This pipe takes all of the robot's fire water, 80 L/s at up to 16 bar, forward from the inlets' Y piece to an elbow below the cannon.

Measure from the elbow's end face. The elbow is stainless, 114.3 × 3 mm, and square to the pipe. The Y piece's end is stainless too, 118.3 × 7 mm. Its face crosses the pipe's axis at 382 mm; from there its axis runs rearward, turned off by 7.1° to the robot's left and 5° upward. Both are welded on.

Two G1/2 weld-on outlets, each with a 14 mm bore, sit on the pipe: one on top at 266 mm for a sprinkler, one at 345 mm for a pressure sensor, turned 70° from the top to the robot's right.

The pipe's axis is 68 mm above a hull lid and 68 mm below a mast support. Two M10 screw heads, 16 mm across, stand in these gaps: one reaches 12 mm up from the lid, 35 mm to the right of the axis, and one 10 mm down from the support, 28 mm to the right. It stays wet between jobs. 100 a year.

Since the elbow is 114.3 × 3 mm stainless, the same tube in 304 gives a butt weld without a step and doesn't rust when it stays wet. At 16 bar the hoop stress is 1.6 × 108.3 / (2 × 3) = 29 MPa, so strength doesn't set the wall. The 108.3 mm bore keeps 80 L/s at 8.7 m/s. Over lid and under mast support 11 mm remain each way, but only 5 mm to the screw head on the lid and 4 mm to the one under the support.

The Y piece stands at a small angle in two directions. A bent pipe or an extra elbow would take length that isn't there. Instead the rear end is sawn at a mitre, parallel to the Y piece's face, about 8.7° off square. The Y piece's thicker wall leaves a step of about 2 mm inside and outside at this weld. The front end is sawn square.

Two 14 mm holes match the outlets' bores, one on top at 266 mm and one at 345 mm, 70° round. They are drilled in a jig together, because mitre and holes must keep their angles to each other.

The model, in build123d:

```python
"""Main pipe."""

from math import atan2, degrees, hypot
from build123d import *

PAN_X = -100
PAN_Y = -60
PIPE_D = 114.3
PIPE_WALL = 3
PIPE_BEND = 102
WYE_X = 380
WYE_RISE = 5
PIPE_SKEW = degrees(atan2(-PAN_Y, WYE_X - PAN_X))
PIPE_LENGTH = hypot(PAN_Y, WYE_X - PAN_X) - PIPE_BEND
PIPE_TAPS = {"sprinkler": (266, 0), "pressure": (345, -70)}
TAP_HOLE = 14
CUT = Mode.SUBTRACT
ON_BASE = (Align.CENTER, Align.CENTER, Align.MIN)
UP, DOWN, AFT, FORE, RIGHT, LEFT = (Vector(v) for v in ((0, 0, 1), (0, 0, -1), (1, 0, 0), (-1, 0, 0), (0, 1, 0), (0, -1, 0)))


def frame(origin, z=UP, x=None):
    return Location(Plane(origin=origin, x_dir=x, z_dir=z))


def rod(d, start, way, length, mode=Mode.ADD):
    with Locations(frame(start, way)):
        Cylinder(d / 2, length, align=ON_BASE, mode=mode)


PIPE_END = Plane(Pos(PIPE_LENGTH, 0, 0) * Rot(0, 0, -PIPE_SKEW) * Rot(0, 90 - WYE_RISE, 0))


def mitred_pipe(d, wall, end):
    with BuildPart() as pipe:
        rod(d, (0, 0, 0), AFT, end.origin.X + d)
        rod(d - 2 * wall, (0, 0, 0), AFT, end.origin.X + d, CUT)
        split(bisect_by=end, keep=Keep.BOTTOM)
    return pipe.part


def pipe_tap(name):
    """On the main pipe's axis, with z pointing out through the tap."""
    along, angle = PIPE_TAPS[name]
    return Pos(along, 0, 0) * Rot(angle, 0, 0)


with BuildPart() as pipe:
    add(mitred_pipe(PIPE_D, PIPE_WALL, PIPE_END))
    with Locations(*map(pipe_tap, PIPE_TAPS)):
        Cylinder(TAP_HOLE / 2, PIPE_D, align=ON_BASE, mode=CUT)

result = pipe.part
```
